Hold one end of an AT10 belt under a carriage: 32 wide, teeth 2.5 high, pulling up to 2,585 N. The belt's teeth bear about 235 N each at standstill. 600 a year, as each axis has two ends to hold.

Datum: the plane at the roots of the belt's teeth, midway along the part; x toward the pull, z up. A cover plate presses the belt's back down by 0.2 and needs firm support beside the belt, at z −4, from y ±19 to ±22.5. It is held by M4 screws at x −45, −12 and 39, y ±19, whose tips reach z −15.75. The carriage holds the part by M5 screws at x −2 and 28, y ±19, with tips at z −13.75. All are driven from above, and nobody can reach underneath.

Guide blocks stand at y ±23, and the beam's top lies at z −19.25. The part moves over it at 3 m/s and must not touch.

The pull sets the length: 2,585/235 asks for eleven teeth, so there are eleven gaps at 10 mm pitch and the clamp is 110 long. That leaves no reserve, so a pull test has to confirm it.

The gaps are 2.6 deep, 0.1 more than the belt's teeth. The belt therefore lies on the crests, and when the cover presses on it, its body is squeezed by 0.2 there and the tips of its teeth by only 0.1. Crests are rounded to 1.2.

The toothed ridge is 32 wide like the belt. At each side a ledge 4 lower gives the cover a hard seat. All ten screw holes lie in these ledges and are tapped in the clamp itself, since nobody can hold a nut below.

It is 45 wide, which leaves 0.5 to each guide block. At 17 thick it covers the longest screw tips and clears the beam by 2.25.

Gaps, ledges and threads are all milled from above in one holding, in 6061-T6; then the back is cut to thickness.

The part in CadQuery (millimetres):

```python
"""Belt clamp. The belt lies on z = 0 with its teeth in the gaps; the cover plate stands on the ledge at each side."""

from math import radians, tan
import cadquery as cq

SIDES = (-1, 1)
BELT_PITCH = 10
BELT_W = 32
TOOTH_FLANK = 25
GAP_DEPTH, GAP_FLOOR = 2.6, 5.3  # in the clamps, which squeeze the belt on their crests
GAP_R, CREST_R = 0.5, 1.2
CLAMP_TEETH = 11  # as many as mesh on a pulley: they bear 2590 N, and the tight run pulls 2360 at full thrust
CLAMP_L, CLAMP_W, CLAMP_T = CLAMP_TEETH * BELT_PITCH, 45, 17
BELT_GAP = BELT_PITCH  # between the ends of the taut belt, before its 2.2 of stretch
BELT_SLACK = 4  # one of the axis's two clamps can shift so far toward the pull, as slack to fit the belt
CLAMP_X = (CLAMP_L + BELT_GAP + BELT_SLACK) / 2
CLAMP_SCREW = 5
CLAMP_SLOT_X, CLAMP_HOLE_Y, CLAMP_TRAVEL = (55, 85), 19, 10
CLAMP_HOLES = [(x + CLAMP_TRAVEL / 2 - CLAMP_X, side * CLAMP_HOLE_Y) for x in CLAMP_SLOT_X for side in SIDES]
GRIP_SCREW = 4
GRIP_HOLES = [(x, side * CLAMP_HOLE_Y) for x in (-45, -12, 39) for side in SIDES]
LEDGE_DEPTH = 4


def tooth(x, tip, height):
    """Corners of an AT10 tooth or gap at x that points to -z from its root at z = 0."""
    root = tip / 2 + height * tan(radians(TOOTH_FLANK))
    return [(x - root, 0), (x - tip / 2, -height), (x + tip / 2, -height), (x + root, 0)]


rack = [(-CLAMP_L / 2, -CLAMP_T), (-CLAMP_L / 2, 0)]
for i in range(CLAMP_TEETH):
    rack += tooth((i - (CLAMP_TEETH - 1) / 2) * BELT_PITCH, GAP_FLOOR, GAP_DEPTH)
rack += [(CLAMP_L / 2, 0), (CLAMP_L / 2, -CLAMP_T)]

ledges = (
    cq.Workplane("XY", origin=(0, 0, -LEDGE_DEPTH))
    .pushPoints([(0, side * CLAMP_W / 2) for side in SIDES])
    .box(CLAMP_L, CLAMP_W - BELT_W, LEDGE_DEPTH, centered=(True, True, False))
)

clamp = cq.Workplane("XZ").polyline(rack).close().extrude(CLAMP_W / 2, both=True)
clamp = clamp.edges("|Y").filter(lambda e: abs(e.Center().z + GAP_DEPTH) < 0.01).fillet(GAP_R)
clamp = (
    clamp.edges("|Y")
    .filter(lambda e: abs(e.Center().z) < 0.01 and abs(e.Center().x) < CLAMP_L / 2 - 0.01)
    .fillet(CREST_R)
)
clamp = (
    clamp.cut(ledges)
    .copyWorkplane(cq.Workplane("XY"))
    .pushPoints(CLAMP_HOLES)
    .hole(CLAMP_SCREW)
    .pushPoints(GRIP_HOLES)
    .hole(GRIP_SCREW)
)

result = clamp
```
